Design the cover that closes a robot's roof round the post of its camera unit. All heights are from the top of a ring fixed to the roof.
- The ring carries an oval spigot, 197.6 × 261.6 at its foot with end radii of 88. It is 7 high and leans in by 12° all round.
- Post: a fixed tube of 120 through the middle, upright. The roof may drift 1 mm against it.
- A flat foam ring, 3 thick and 144 across, is stretched round the post and needs a level face above it to stick to, 22 to 25 up.
- The camera unit turns above; stay under 40.
- Rain must run off, and hands will rest here. No sharp edges.
- It carries nothing. White, in full sun.
- 200 a year.

This is a thin, shallow shell with no load, so vacuum forming suits it: one simple tool, and at 200 a year no need for a steel mould. The material is ABS, 2 thick, which also bonds well to the ring. Bare ABS yellows and turns brittle in the sun, so the outside is painted white.

The walls lean in by 12°, as the spigot does. The shell therefore seats all round with about 0.15 for adhesive, and it comes off the forming tool freely.

The flat top lies 27 up. Less the 2 mm sheet, its underside is at 25, where the foam ring sticks. The edge between wall and top is rounded to 16. That stops the sheet from thinning at a corner, sheds water and suits a hand, and the flat left inside it is still wider than the foam.

A hole of 124 is routed after forming. It leaves 2 round the post, twice the drift, and the foam beneath closes that gap. The router leaves the hole's upper edge as a square corner, just where hands rest, so that edge is then chamfered by 0.5.

The model, in CadQuery:

```python
"""Collar. z = 0 is the floor under the robot; the ring's top, from which the brief counts, lies at z = 551."""

import cadquery as cq

NECK_W = 206
NECK_L = 270
NECK_R = 92
NECK_Z = 540
BAND_H, COLLAR_R, COLLAR_Z, COLLAR_HOLE, CAP_WALL = 11, 91, 578, 124, 2

foot = NECK_Z + BAND_H


def collar_form(by):
    """The collar's outside, or the tool that it is formed over."""
    half = NECK_W / 2 - NECK_R, NECK_L / 2 - NECK_R
    radius = COLLAR_R - by
    outline = (
        cq.Sketch()
        .rect(2 * (half[0] + radius), 2 * (half[1] + radius))
        .vertices()
        .fillet(radius)
    )
    return (
        cq.Workplane("XY", origin=(0, 0, foot - 5))
        .placeSketch(outline)
        .extrude(COLLAR_Z - by - (foot - 5), taper=12)
        .faces(">Z")
        .edges()
        .fillet(16 - by)
    )


below = cq.Workplane("XY", origin=(0, 0, foot + 0.1)).rect(2 * NECK_W, 2 * NECK_L).extrude(-20)

collar = (
    collar_form(0)
    .cut(collar_form(CAP_WALL))
    .cut(below)
    .faces(">Z")
    .workplane(origin=(0, 0, COLLAR_Z))
    .hole(COLLAR_HOLE, CAP_WALL + 1)
    .faces(">Z")
    .edges(cq.selectors.RadiusNthSelector(0))
    .chamfer(0.5)  # hands rest on this edge
)

result = collar
```
